Four of these, 400 a year, join the track frames of a tracked outdoor robot to two steel tubes that cross its hull. The tube is 31.75 mm outside and 26.75 mm inside and ends 6 mm outside the hull wall; the frame's flat inner face must sit 48 mm from that wall, square to the tube, and is held by an M16 stud on the tube's axis, tightened to 150 N m. In the worst hit 1,940 N acts across the axis, 99 mm beyond the frame's inner face.

The part fills the 42 mm between tube end and frame, and has to carry bending all the way. At the tube's end that is 1,940 N × 141 mm = 274 N m. A solid bar of the tube's own 31.75 mm diameter has a section modulus of 3,140 mm³, so it bears 87 MPa, well inside S235. That steel also welds to the tube without preheating.

The weld is the weaker place. There only the tube's 2.5 mm wall takes the 274 N m: its section modulus is 1,560 mm³, so it bears 176 MPa, and a weld only 1.7 mm deep would bear 239 MPa, above S235's yield. A square shoulder would leave no groove to let the weld through the whole wall, so its outer edge at the tube's end has a 2 mm chamfer, which the weld fills flush. If the last 0.5 mm at the root stayed unfused, the weld would bear 209 MPa, still below yield.

It is turned in one piece with a plug, 26.5 mm in diameter and 20 mm long, which enters the tube with 0.25 mm of play. The plug sets the carrier straight for welding and backs the tube where it passes the hull wall.

The outer end is faced square, since the frame is drawn against it. Its M16 thread is 28 mm deep, 1.75 diameters, so the stud fails before the thread strips. Both ends have 1 mm chamfers.

The part in OpenSCAD (millimetres):

```openscad
// Carrier. Welded into a cross tube's end; the track frame is drawn against its face.
//
// z = 0 is the tube's end, 6 mm outside the hull wall; z runs outward to the frame.

$fn = 96;
eps = 0.01;

BREAK = 0.5;
CORE = [[3, 2.5], [4, 3.3], [6, 5], [8, 6.8], [10, 8.5], [12, 10.2], [16, 14]];
PITCH = [[3, 0.5], [4, 0.7], [6, 1], [8, 1.25], [10, 1.5], [12, 1.75], [16, 2]];
HULL_W = 440;
HULL_Y = HULL_W / 2;
TUBE_D = 31.75;
TUBE_PROUD = 6;
PLUG_D = 26.5;
PLUG_L = 20;
CARRIER_THREAD = 28;
WELD_GROOVE = 2;  // lets the weld through the tube's 2.5 wall, and is filled flush
TRACK_W = 150;
TRACK_GAP = 12;
TRACK_Y = HULL_Y + TRACK_GAP + TRACK_W / 2;
FRAME_W = 78;

function drill_depth(d, thread) = thread + 3 * lookup(d, PITCH);

// A tapped hole that runs from the origin along -z, with the drill's run-out and point.
module blind_thread(d, thread) {
    core = lookup(d, CORE) / 2;
    deep = drill_depth(d, thread);
    rotate_extrude()
        polygon([
            [0, eps],
            [0, -deep - core / tan(59)],
            [core, -deep],
            [core, -thread],
            [d / 2, -thread],
            [d / 2, eps]
        ]);
}

CARRIER_L = TRACK_Y - FRAME_W / 2 - HULL_Y - TUBE_PROUD;

module body() {
    rotate_extrude()
        polygon([
            [0, -PLUG_L],
            [PLUG_D / 2 - 2 * BREAK, -PLUG_L],
            [PLUG_D / 2, -PLUG_L + 2 * BREAK],
            [PLUG_D / 2, 0],
            [TUBE_D / 2 - WELD_GROOVE, 0],
            [TUBE_D / 2, WELD_GROOVE],
            [TUBE_D / 2, CARRIER_L - 2 * BREAK],
            [TUBE_D / 2 - 2 * BREAK, CARRIER_L],
            [0, CARRIER_L]
        ]);
}

difference() {
    body();
    translate([0, 0, CARRIER_L])
        blind_thread(16, CARRIER_THREAD);
}
```
